A mower's 2 mm steel deck carries a cutter spindle that runs at 3,600 rpm, beside a belt window that weakens the upright steel flank standing on the deck; this part must bridge that window from underneath, so that the spindle's bounce stays above 60 Hz. Measured from the flank's front end, the window runs from 19 to 311 mm, and the spindle stands at 100 mm, 83 mm outboard of the flank's middle, in a welded doubler 180 mm across and 3 mm thick under the deck. Below the flank, the cutter's rotating parts come within 71 mm of the deck's underside, wet grass is thrown against it, and 300 are needed a year.

The window takes away the lower part of the flank, and there the deck is left with 2 mm sheet. Stiffness has to come back as depth, and below the deck there is room.

A strip 3 mm thick stands on edge, directly under the flank. At 20 mm deep it has 3 × 20³ / 12 = 2,000 mm⁴ by itself, while a 40 mm width of deck has 27. It stays 51 mm clear of the rotating parts. At 330 mm long it overlaps the window by 19 mm at each end, so that it hands its load to the whole flank.

The ends taper to 6 mm over 20 mm, to avoid a hard stop in the thin sheet. An 80 mm notch, 3 mm deep, lets it sit over the doubler's rim, and it is welded to both. S235 is laser-cut flat. I expect about 70 Hz, which a test must confirm.

The part in FreeCAD (millimetres):

```python
"""Deck stiffener."""

import FreeCAD as App
import Part
from FreeCAD import Vector

LEFT, RIGHT = -1, 1
EDGE_BREAK = 0.3  # on the cut edges of large sheet that a hand meets
SWATH = 900
DECK_X = -125
SADDLE_X = (-300, 270)
RIB_T = 3
ROTOR_D, STAGGER = 457, 150
SPINDLES = [(DECK_X + s * STAGGER / 2, s * (SWATH - ROTOR_D) / 2) for s in (LEFT, RIGHT)]  # staggered, so that the cuts overlap
DOUBLER_T = 3
STIFFENER_L, STIFFENER_H, STIFFENER_TOE, STIFFENER_TAPER, STIFFENER_NOTCH = 330, 20, 6, 20, 80  # the notch lies on the doubler's rim


def cut_edges(sheet):
    """The edges in which a sheet's two sides end."""
    return [e for e in sheet.Edges if abs(e.CenterOfMass.z) > RIB_T / 4]


def break_edges(sheet, edges, size):
    """A size of 0 leaves them as the laser cuts them."""
    return sheet.makeChamfer(size, edges) if size else sheet


def make_deck_stiffener(edge_break=EDGE_BREAK):
    """Bridges the flank's belt window from below, and keeps the spindle's bounce above its running speed. x = -300 is the flank's front end, y = 0 the deck's underside, with y up."""
    front, rear = SADDLE_X[0], SADDLE_X[0] + STIFFENER_L
    notch_front = SPINDLES[0][0] - STIFFENER_NOTCH / 2
    notch_rear = SPINDLES[0][0] + STIFFENER_NOTCH / 2
    points = [(front, 0), (front, -STIFFENER_TOE), (front + STIFFENER_TAPER, -STIFFENER_H),
              (rear - STIFFENER_TAPER, -STIFFENER_H), (rear, -STIFFENER_TOE), (rear, 0),
              (notch_rear, 0), (notch_rear, -DOUBLER_T), (notch_front, -DOUBLER_T), (notch_front, 0)]
    outline = Part.makePolygon([Vector(x, y, -RIB_T / 2) for x, y in points + points[:1]])
    stiffener = Part.Face(outline).extrude(Vector(0, 0, RIB_T))
    return break_edges(stiffener, cut_edges(stiffener), edge_break)


result = make_deck_stiffener()
Part.show(result)
```
